- Fixed axle for the pinion that makes two mould platens move equally and oppositely.
- Datum: the pinion's vertical axis and the steel floor under it. The floor is 25 mm thick and 160 mm long in the racks' direction.
- Pinion: 45 mm high, with a bronze bush of 50 mm bore. Its lower face runs 47 mm above the floor, and it must be held down with slight end play.
- Racks: one passes on each side, from 72 mm off the axis outward, with its underside 45 mm above the floor.
- Load: about 11 kN along the racks at the pinion's mid-height, an estimate to be tested. One platen group is some 7 t heavier than the other and may stop from 80 mm/s in 0.05 s (7000 x 1.6).
- Motion: slow, reversing, greased.
- 40 a year.

The stud has to carry a slow, reversing pinion, and its base must stay below the racks that pass over it.

It is turned from C45 bar and blackened. The journal is 49.94 mm, which leaves 0.06 mm in the bush. With 11 kN acting 22.5 mm above its root, it bends at 11,000 x 22.5/12,228 = 20 N/mm², well within C45.

The base flange is 146 mm across, to spread four M12 screws on a 120 mm circle, and just fits the 160 mm floor. It reaches 1 mm under the racks, so it stops at 44 mm and clears them by 1 mm. Only an 80 mm collar rises to 47 mm, where the pinion rests.

The screws' heads are sunk to 11 mm above the floor. They lie below the pinion, and 30 mm screws take 19 mm of thread in the floor.

The journal is 45.3 mm long. A washer on an M12 thread in its end therefore leaves the pinion 0.3 mm of play.

CAD program (CadQuery, mm):

```python
"""Pinion stud."""

import cadquery as cq

CLEAR = {5: 5.5, 6: 6.6, 8: 9, 10: 11, 12: 13.5, 14: 16, 16: 17.5, 20: 22, 24: 26, 30: 33, 36: 39}
PINION_H, PINION_BUSH, STUD_FLANGE = 45, (50, 60), 47
STUD_BOLTS = (120, 4, 45)
STUD_TAP_DEEP = 33


def stud_outline():
    """From the tip down: lead-in, journal, thrust face, flange."""
    r, top = PINION_BUSH[0] / 2 - 0.03, STUD_FLANGE + PINION_H + 0.3
    return [(r - 1, top), (r, top - 2), (r, STUD_FLANGE), (40, STUD_FLANGE), (40, STUD_FLANGE - 3), (73, STUD_FLANGE - 3), (73, 0)]


top = stud_outline()[0][1]
flange_top = STUD_FLANGE - 3
bolt_circle, bolt_count, bolt_start = STUD_BOLTS

part = (
    cq.Workplane("XZ")
    .polyline([(0, 0), *stud_outline()[::-1], (0, top)])
    .close()
    .revolve(360, (0, 0, 0), (0, 1, 0))
)
part = (
    part.copyWorkplane(cq.Workplane("XY", origin=(0, 0, flange_top)))
    .polarArray(bolt_circle / 2, bolt_start, 360, bolt_count)
    .cboreHole(CLEAR[12], 20, flange_top - 11)
)
part = part.copyWorkplane(cq.Workplane("XY", origin=(0, 0, top))).hole(12, STUD_TAP_DEEP)

result = part
```
